- Fixed axle on which a gym machine's lever arm swings.
- Datum: the middle of the pivot; all positions are either side of it.
- Two ball bearings, 25 mm bore and 12 mm wide, have their outer faces at 85 mm. A loose spacer sleeve lies between them.
- Steel ears stand from 88 to 100.7 mm. Retaining discs fill their holes and guide the axle in 25.1 mm bores, from 85 mm outward.
- Each disc seats on its ear's outer face and is pulled in by an M10 screw that reaches inward to 83.7 mm. The axle must not touch the discs' floors at 100.7 mm.
- Load: 3.1 kN on the worst bearing.
- The axle is pushed in from one side, through everything.
- 800 a year.

The axle has to slide through two bearings and still hold them without rattle, so it is ground to 24.98 mm. C45 bar machines and grinds well; a black finish adds almost nothing to the diameter.

Its length is 198 mm against 201.4 mm between the discs' floors. The 1.7 mm left at each end makes the screws clamp the discs onto the bearings; an axle that touched the floors would take the force itself.

Bending is small because the ears stand close to the bearings: 3.1 kN × 15.4 mm = 48 Nm, or 32 MPa over the tapped section.

Both ends are alike, so it can go in either way round. They are drilled 8.5 mm to a depth of 26 mm and tapped M10 for 20 mm, of which the screws use about 15 mm. A 1 mm chamfer leads the axle into the rings.

The model, in FreeCAD:

```python
"""Shaft. z runs along it from one end; the middle of the pivot is at z = 99."""

import FreeCAD as App
import Part
from FreeCAD import Vector

SHAFT, SHAFT_THREAD, SHAFT_DRILL = (24.98, 198), (10, 20), (8.5, 26)
DRILL_POINT = 0.3  # of the diameter


def turned(*corners):
    """A piece revolved about z from corners (diameter, z)."""
    points = [Vector(d / 2, 0, z) for d, z in corners]
    profile = Part.Face(Part.makePolygon(points + points[:1]))
    return profile.revolve(Vector(0, 0, 0), Vector(0, 0, 1), 360)


(d, length), (thread, tapped), (drill, depth) = SHAFT, SHAFT_THREAD, SHAFT_DRILL
end = [(0, depth + DRILL_POINT * drill), (drill, depth), (drill, tapped), (thread, tapped), (thread, 0), (d - 2, 0), (d, 1)]

result = turned(*end, *[(d, length - z) for d, z in reversed(end)])
Part.show(result)
```
